- Joins a ball nut, two rail blocks and a table inside a closed linear axis.
- Datum: rail centre line (y), top of the rail blocks (z), midway between them (x).
- Rail blocks: centres at x = ±31.5, M4 threads at 26 x 26; grease ports at x = ±6.5, y = 0, z = -1, each with a 3 x 1.5 O-ring that seals against the carriage.
- Nut: axis y = 38, z = -15; body 24 diameter, 30 long, flange bearing at x = -55; four M4 at 45° on a 32 circle; grease hole on top at x = -40.
- Table seats at z = 14: M5 at x = ±24, y = 7 and 37; 4 mm dowels at x = ±26, y = 24.
- Room: floor at z = -32, rising to -26 beyond y = 55.5, covers overhead at z = 17 on either side of a slot from y = -5 to 49, sides at y = -19 and 63, standing back to -25 and 69 above z = 4.
- Grease arrives from either side at z = 7, without opening the axis.
- Thrust 650 N, 50 mm/s, long unattended runs.
- 240 a year.

Several faces must be true to each other, and 240 a year doesn't call for a casting pattern, so the carriage is milled from 6061-T6.

It is a plate 110 x 78 x 14 mm with a lug 30 mm long hanging down around the nut. The lug leaves 3.5 mm of metal under the 24 mm bore and stays 1.5 mm off the floor. Thrust acts 38 mm beside the rail: 650 x 38 = 24.7 N·m, or 392 N on each of the two blocks 63 mm apart.

The screws into the rail blocks are sunk, since the table lies on two of them and the covers pass 3 mm above four more.

Grease runs in drilled ways. Two start in one side and turn down into the blocks' ports. A third starts in the other side and meets a vertical hole that ends at the nut and is plugged above. The mouths in the sides and on top are tapped M4 for a nipple or plug.

The model, in build123d:

```python
"""Carriage. Drilled ways lead from three nipples in its sides to the top ports of both rail blocks and to the ball nut.

The brief's datum lies at y = -22, z = 38 here.
"""

import math
from build123d import *

UP = (0, 0, 1)
DOWN = (0, 0, -1)
LEFT = (-1, 0, 0)
BACK = (0, 1, 0)
FRONT = (0, -1, 0)
PITCH = {3: 0.5, 4: 0.7, 5: 0.8, 6: 1, 8: 1.25, 10: 1.5}
CLEAR = {3: 3.4, 4: 4.5, 5: 5.5, 6: 6.6, 8: 9, 10: 11}
CBORE = {3: 6.2, 4: 7.5, 5: 9.5, 6: 11}
SINK = {size: size + 0.4 for size in CBORE}  # depth of a counterbore
DOWEL = 4  # m6 pins in H7 holes
LEAD_IN = 0.5


def grid(xs, ys):
    return [(x, y) for x in xs for y in ys]


def both(a):
    return (-a, a)


def row(count, pitch, middle=0):
    return [middle + (k - (count - 1) / 2) * pitch for k in range(count)]


RAIL_Y = -22
RAIL_Z = 10
BLOCK_TOP = 28
BLOCK_HOLES = 26
BLOCK_GAP = 63
SCREW_Y = 16
SCREW_Z = 23
NUT_D = 24
NUT_PCD = 32
NUT_SCREWS = grid(both(NUT_PCD / 2 / math.sqrt(2)), both(NUT_PCD / 2 / math.sqrt(2)))
CARRIAGE_L, CARRIAGE_Z, CARRIAGE_TOP, LUG_L, LUG_W, LUG_Z = 110, RAIL_Z + BLOCK_TOP, 52, 30, 34, 7.5
BLOCK_SCREWS = [(x + dx, RAIL_Y + dy) for x in row(2, BLOCK_GAP) for dx, dy in grid(row(2, BLOCK_HOLES), row(2, BLOCK_HOLES))]
NECK_SCREWS = grid(both(24), both(15))
NECK_DOWELS = grid(both(26), [2])
CARRIAGE_Y = (-40, 38)
GREASE_Z = 45
BLOCK_PORT = 25
BLOCK_GREASE, NUT_GREASE = both(BLOCK_GAP / 2 - BLOCK_PORT), (LUG_L - CARRIAGE_L) / 2


def on(spot, way, across=None):
    """A place on a face: its z axis points out of the face."""
    return Location(Plane(origin=spot, x_dir=across, z_dir=way))


def level(spots, z):
    return [(x, y, z) for x, y in spots]


def face(spots, y):
    return [(x, y, z) for x, z in spots]


def block(xs, ys, zs, mode=Mode.ADD):
    with Locations((min(xs), min(ys), min(zs))):
        Box(max(xs) - min(xs), max(ys) - min(ys), max(zs) - min(zs), align=Align.MIN, mode=mode)


def drilled(d, spots, way, depth):
    with Locations(*[on(spot, way) for spot in spots]):
        Cylinder(d / 2, depth, align=(Align.CENTER, Align.CENTER, Align.MAX), mode=Mode.SUBTRACT)


def sunk(d, mouth, spots, way):
    with Locations(*[on(spot, way) for spot in spots]):
        Cone(d / 2, mouth / 2, (mouth - d) / 2, align=(Align.CENTER, Align.CENTER, Align.MAX), mode=Mode.SUBTRACT)


def tapped(size, spots, way, depth, blind=True):
    drilled(size, spots, way, depth)
    if blind:
        drilled(round(size - PITCH[size], 1), spots, way, depth + 3 * PITCH[size])


def counterbored(size, spots, way, depth):
    drilled(CLEAR[size], spots, way, depth)
    drilled(CBORE[size], spots, way, SINK[size])


def seat(d, spots, way, depth, blind=False):
    """A reamed or bored hole with its lead-in; a blind one is drilled deeper than it is reamed."""
    drilled(d, spots, way, depth)
    if blind:
        drilled(d - 0.2, spots, way, depth + 1)
    sunk(d, d + 2 * LEAD_IN, spots, way)


def grease_way(spots, way, depth):
    """Tapped M4 at its mouth, for a nipple or a plug."""
    drilled(4, spots, way, 5.5)
    drilled(4 - PITCH[4], spots, way, depth)


half = CARRIAGE_L / 2
with BuildPart() as carriage:
    block(both(half), CARRIAGE_Y, (CARRIAGE_Z, CARRIAGE_TOP))
    block((-half, LUG_L - half), row(2, LUG_W, SCREW_Y), (LUG_Z, CARRIAGE_Z))
    seat(NUT_D, [(-half, SCREW_Y, SCREW_Z)], LEFT, LUG_L)
    tapped(4, [(-half, SCREW_Y + y, SCREW_Z + z) for y, z in NUT_SCREWS], LEFT, 8)
    counterbored(4, level(BLOCK_SCREWS, CARRIAGE_TOP), UP, CARRIAGE_TOP - CARRIAGE_Z)
    tapped(5, level(NECK_SCREWS, CARRIAGE_TOP), UP, 9.5)
    seat(DOWEL, level(NECK_DOWELS, CARRIAGE_TOP), UP, 8, blind=True)
    grease_way(face(grid(BLOCK_GREASE, [GREASE_Z]), CARRIAGE_Y[0]), FRONT, RAIL_Y - CARRIAGE_Y[0] + 3)
    drilled(2.5, level(grid(BLOCK_GREASE, [RAIL_Y]), CARRIAGE_Z), DOWN, GREASE_Z - CARRIAGE_Z)
    grease_way([(NUT_GREASE, CARRIAGE_Y[1], GREASE_Z)], BACK, CARRIAGE_Y[1] - SCREW_Y)
    grease_way([(NUT_GREASE, SCREW_Y, CARRIAGE_TOP)], UP, CARRIAGE_TOP - SCREW_Z - NUT_D / 2 + 1)

result = carriage.part
```
